The elbow drive of a stage robot needs a cover that hides it and the neck of its bracket.

From the drive's output face, z along its axis toward the cap, x along the upper arm, mm:
- Drive: 58 in diameter, cap face at z = 67, with two M2 threads 24 apart, square to x.
- Bracket: a plate up to z = 6 under the drive. Where x is above -4, a curved wall 67 across rises to z = 20.
- Neck: 54 in diameter, along x at z = 35, out to x = 57. A turning sleeve begins at x = 58.
- The forearm sweeps past at z = 70.8.
- It goes on along z, once bracket and drive are in place.
- Loads: handling and knocks only.
- It must match painted metal beside it.
- 1,000 a year.

A thin, visible shell with no load, needed a thousand times a year, pays for a mould. PC-ABS takes knocks and paint well.

The drum is 67 mm across at its rim, flush with the bracket's wall, and narrows to 65 mm at the top, which gives about 1 degree of draft. Side walls are 2.25 mm and the top is 2.5 mm. It rests on the drive's cap, held by two countersunk M2 screws, and ends at z = 69.5, so the forearm passes with 1.3 mm to spare. The rim stays 0.6 mm off the bracket's plate, so that only the cap sets its height.

A notch clears the bracket's curved wall by 0.5 mm. Over the neck runs an arched skirt, 61 mm wide, with 1.25 mm of air inside. It stops just below the neck's axis, so the cover both leaves the mould and slips over the neck in a straight line. The neck's lower half therefore stays in sight, as metal painted like the cover, and that misses the brief. Longer flanks would hide its sides but not its underside, so a second half shell must be added from below, held to the neck by foam tape in the same 1.25 mm gap. As wide as the skirt, it reaches down to z = 35 - 30.5 = 4.5, which clears the forearm's other cheek, at z = 1, by 3.5 mm. The skirt ends 1 mm before the turning sleeve, and so must the second shell.

The part in CadQuery (millimetres):

```python
"""Elbow cover. z = 0 is its rim, 6.6 mm above the drive's output face."""

import math
import cadquery as cq

SUNK_HEAD = 2.24  # ISO 10642 head, in diameters
COVER_SCREW = 2
SCREW_CLEAR = 2.4
SHELL_WALL = 2.5
DRAFT = 1.5
ARM_OFFSET, DRUM_MIDDLE = 56, 35  # from one drive's output to the next one's axis; where the two axes cross
DRIVE_LENGTH = 67
FACE_Z = 6  # the mounting face
RECESS = 1  # how deep the output sits in its link
DRUM_D = 67
NECK_D = 54
CRADLE_END = -4
CRADLE_TOP = 20
COVER_Z = FACE_Z + 0.6  # a drum cover seats on the rear cap; its rim stays off the bracket

high, head = DRIVE_LENGTH - COVER_Z, SUNK_HEAD * COVER_SCREW
top = high + SHELL_WALL
end = ARM_OFFSET + RECESS
slope = math.tan(math.radians(DRAFT))


def arch_along_x(width, length, z0):
    """A bar with a round top about the crossing axis and drafted flanks, in the frame of a drum cover."""
    middle, r = DRUM_MIDDLE - COVER_Z, width / 2
    y, z = r * math.cos(math.radians(DRAFT)), r * math.sin(math.radians(DRAFT))
    foot = y + (middle + z - z0) * slope
    return (
        cq.Workplane("YZ")
        .moveTo(y, middle + z)
        .threePointArc((0, middle + r), (-y, middle + z))
        .lineTo(-foot, z0)
        .lineTo(foot, z0)
        .close()
        .extrude(length)
    )


drum = (
    cq.Workplane("XZ")
    .polyline([(0, 0), (DRUM_D / 2, 0), (DRUM_D / 2 - 1, top), (0, top)])
    .close()
    .revolve(360, (0, 0), (0, 1))
    .edges(">Z")
    .fillet(4)
)

# the room inside, with a 1 mm chamfer around its ceiling
room_r = (DRUM_D - 6.5) / 2
lean = math.atan2(1, high + 1)
room = (
    cq.Workplane("XZ")
    .polyline([
        (0, -1),
        (room_r + 1, -1),
        (room_r + math.sin(lean), high - math.cos(lean)),
        (room_r - 1, high),
        (0, high),
    ])
    .close()
    .revolve(360, (0, 0), (0, 1))
)

flank = (
    cq.Workplane("XZ")
    .polyline([(DRUM_D / 2 - 6, -1), (DRUM_D / 2 - 4, 27), (end + 5, 27), (end + 5, -1)])
    .close()
    .extrude(DRUM_D, both=True)
)

cradle_x, cradle_z = CRADLE_END - 0.5, CRADLE_TOP + 0.5 - COVER_Z
cradle = (
    cq.Workplane("XZ")
    .polyline([
        (cradle_x, cradle_z),
        (cradle_x + DRUM_D, cradle_z),
        (cradle_x + DRUM_D, -1),
        (cradle_x - (cradle_z + 1) * slope, -1),
    ])
    .close()
    .extrude(DRUM_D, both=True)
)

# the skirt reaches over the bracket
shell = (
    drum.union(arch_along_x(NECK_D + 7, end, 0))
    .cut(room)
    .cut(arch_along_x(NECK_D + 2.5, end + 5, -1))
    .cut(flank)
    .cut(cradle)
)

result = (
    shell.faces(">Z")
    .workplane(origin=(0, 0, top))
    .pushPoints([(0, -12), (0, 12)])
    .cskHole(SCREW_CLEAR, head, 90)
)
```
